We need the visible column of a massage robot: a smooth white skin, wiped with disinfectant daily, that carries only itself and a light cap. 200 a year, with no costly tool.

Heights are from the floor, x rearward from the cart's middle. It stands on a ledge at 188, 508 square, with a 440 square opening (R90). Eight M4 screws sit 229 out on each side, 80 either way.

It must drop over a finished frame: a 100 mm tube at x 18, topped by a ring 160 across that leans 40 degrees. A loudspeaker faces forward at 621, microphones at 413.5. Cables, hoses and stays leave rearward at 330, 375 (y −30), 460, 660 and 770.

The cap meets it square to the arm's axis, which leans 40 degrees forward through x −60, height 1,010; the joint lies 83 from that point, measured down the axis. The cap has a notch 51 x 9.6 in front and two 4 mm rivets behind, 30 either side.

The shape wants to be wide at the foot, slim at the waist and wide again under the arm. No core draws out of that, and two halves would leave a seam for dirt. Rotational moulding makes it in one hollow piece from a cheap tool. Polypropylene takes disinfectant and is white right through, so there is no paint to chip.

The waist is 182 wide outside and 176 inside with a 3 mm wall. The frame's 160 mm ring therefore passes with 8 mm on each side when the column is lowered.

It is moulded closed, then routed open at both ends. At the foot a flange stays, turned inward, so the eight screws are hidden. At the top a tab 50 wide and 9 high enters the cap's notch and sets its direction.

Sixty-one 3 mm holes in five rows serve the loudspeaker, four of 4 mm the microphones, and five of 25 mm at the back pass cables, hoses and stays.

The part in CadQuery (millimetres):

```python
"""Column. One seamless moulding, with a flange turned inward at its foot."""

import math
import cadquery as cq

CLEAR = {4: 4.5}
LEAN = 40
FOOT = cq.Location((-60, 0, 1010), (0, -LEAN, 0))
SHELL_WALL = 3
SKIRT_TOP = 188
SKIRT_OPENING = (440, 440, 90)
COLUMN_X, COLUMN_BOLTS = 8, (229, 80)  # its axis; the screws through its foot flange, out from the middle and to each side
COLUMN_RIM = 10  # upright, at its foot
COLUMN = [(SKIRT_TOP + COLUMN_RIM, 255, 239, 247, 0.93, 0), (219, 233, 219, 223, 0.91, 0), (255, 187, 176, 179, 0.86, 0), (320, 130, 133, 130, 0.73, 0), (430, 92, 118, 102, 0.57, 0),
          (580, 77, 117, 91, 0.55, 0), (717, 89, 129, 99, 0.55, 10), (849, 130, 130, 114, 0.55, 26), (930, 160, 107, 120, 0.55, 34), (1004, 188, 80, 123, 0.55, LEAN),
          (1070, 215, 55, 125, 0.55, LEAN)]
FACET = cq.Location((-104, 0, 880), (0, -5, 0))
CAP_SEAM = -83
CAP_TAB = (50, 9, 3, 5)
RIVET_D, RIVET_X, RIVET_Y, RIVET_Z = 4, 112.2, 30, CAP_SEAM - 7
RIVET_TURN, RIVET_DIP, RIVET_GRIP = 12, 17.5, 5.5
SPEAKER_Z, SPEAKER_ROWS, SPEAKER_PITCH, SPEAKER_STEP, MIC_Z, MIC_PITCH = 621, (13, 11, 13, 11, 13), 14, 4, 413.5, (7.5, 22)
PUMP_WAY = (-30, 375)
STAY_HEIGHTS = (460, 770)
CABLE_HOLE = 25
TUBE_PORTS = (330, 660)


def column_plane(row):
    return cq.Plane(cq.Location((COLUMN_X, 0, row[0]), (0, -row[5], 0)))


def column_points(row):
    """Round a rounded square or oval of four Bezier quarters, from the rear."""
    z, front, rear, half, full, tilt = row
    plane = column_plane(row)
    tips = [cq.Vector(rear, 0, 0), cq.Vector(0, half, 0), cq.Vector(-front, 0, 0), cq.Vector(0, -half, 0)]
    share = [3 * t * (1 - t) * ((1 - t) * full + t) + t**3 for t in (k / 6 for k in range(7))]
    return [plane.toWorldCoords(a * share[6 - k] + b * share[k]) for a, b in zip(tips, tips[1:] + tips[:1]) for k in range(6)]


def inset_points(row, flank, wall):
    """The points of a row, moved in from the column's flank by the wall."""
    up = column_plane(row).zDir
    points = []
    for p in column_points(row):
        n = flank.normalAt(p).normalized()
        level = n - up * n.dot(up)
        points.append(p - level * (wall / level.Length**2))
    return points


def column_edge(points):
    return cq.Edge.makeSpline(points, periodic=True, parameters=list(range(25)))


def column_loft(sections, ruled=False):
    return cq.Solid.makeLoft([cq.Wire.assembleEdges([column_edge(points)]) for points in sections], ruled)


def facet(wall=0):
    """What the shield-shaped facet takes off the column."""
    return cq.Workplane(cq.Plane(FACET)).center(wall - 50, 0).box(100, 300, 500)


def column_rim(top, wall=0):
    """The upright rim at the column's foot. Inside, it is mitred to the flare above, and chamfered to the flange."""
    points = column_points(COLUMN[0])
    edge = column_edge(points)
    inward = [cq.Vector(0, 0, 1).cross(edge.tangentAt(k, mode="parameter")) for k in range(24)]
    levels = [(1.5 * wall, wall - COLUMN_RIM), (wall, 1.5 * wall - COLUMN_RIM), (wall, -wall / 2)] if wall else [(0, -COLUMN_RIM)]
    sections = [[p + n * inset + cq.Vector(0, 0, z) for p, n in zip(points, inward)] for inset, z in levels]
    return column_loft(sections + [top], ruled=True)


def column_body(sections, wall=0):
    skin = cq.Workplane(obj=column_loft(sections)).cut(facet(wall))
    return skin.union(cq.Workplane(obj=column_rim(sections[0], wall)))


def cap_side():
    """What lies above the column's seam, in the frame of the arm's foot."""
    width, height, corner, lean = CAP_TAB
    top = width / 2 - height * math.tan(math.radians(lean))
    tab = (
        cq.Workplane("YZ", origin=(-90, 0, CAP_SEAM))
        .polyline([(-width / 2, 0), (width / 2, 0), (top, height), (-top, height)])
        .close()
        .extrude(-90)
        .edges("|X")
        .edges(">Z")
        .fillet(corner)
    )
    return cq.Workplane("XY", origin=(0, 0, CAP_SEAM)).box(3000, 3000, 1500, centered=(True, True, False)).cut(tab)


def speaker_holes():
    cutters = []
    for row, count in enumerate(SPEAKER_ROWS):
        z = SPEAKER_Z + SPEAKER_PITCH * (row - 2)
        hole = cq.Solid.makeCylinder(3 / 2, 16, cq.Vector(20 - 96, 0, z), cq.Vector(1, 0, 0))
        for k in range(count):
            turn = SPEAKER_STEP * (k - (count - 1) / 2)
            cutters.append(hole.rotate(cq.Vector(20, 0, 0), cq.Vector(20, 0, 1), turn))
    return cq.Compound.makeCompound(cutters)


def cap_holes(play):
    hole = cq.Solid.makeCylinder((RIVET_D + play) / 2, RIVET_GRIP + 2, cq.Vector(0, 0, 1), cq.Vector(0, 0, -1))
    cutters = []
    for s in (1, -1):
        rivet = cq.Location((RIVET_X, s * RIVET_Y, RIVET_Z), (0, 0, s * RIVET_TURN)) * cq.Location((0, 0, 0), (0, 90 + RIVET_DIP, 0))
        cutters.append(hole.moved(FOOT * rivet))
    return cq.Compound.makeCompound(cutters)


outside = [column_points(row) for row in COLUMN]
flank = max(column_loft(outside).Faces(), key=lambda f: f.Area())
inside = [inset_points(row, flank, SHELL_WALL) for row in COLUMN]

column = (
    column_body(outside)
    .cut(cq.Workplane(obj=cap_side().val().moved(FOOT)))
    .cut(column_body(inside, SHELL_WALL))
)

length, width, corner = SKIRT_OPENING
opening = cq.Workplane("XY", origin=(0, 0, SKIRT_TOP)).rect(length, width).extrude(SHELL_WALL).edges("|Z").fillet(corner)

out, aside = COLUMN_BOLTS
bolts = [(i * x, j * y) for x, y in ((out, aside), (aside, out)) for i in (1, -1) for j in (1, -1)]
bolt_holes = cq.Workplane("XY", origin=(0, 0, SKIRT_TOP)).pushPoints(bolts).circle(CLEAR[4] / 2).extrude(SHELL_WALL)

across, up = MIC_PITCH
mic_holes = (
    cq.Workplane("YZ", origin=(-100, 0, MIC_Z))
    .pushPoints([(0, up), (across, 0), (-across, 0), (0, -up)])
    .circle(4 / 2)
    .extrude(24)
)

cable_holes = (
    cq.Workplane("YZ", origin=(150, 0, 0))
    .pushPoints([(0, z) for z in (*STAY_HEIGHTS, *TUBE_PORTS)] + [PUMP_WAY])
    .circle(CABLE_HOLE / 2)
    .extrude(-45)
)

result = (
    column.cut(opening)
    .cut(speaker_holes())
    .cut(mic_holes)
    .cut(cable_holes)
    .cut(bolt_holes)
    .cut(cap_holes(1))
)
```
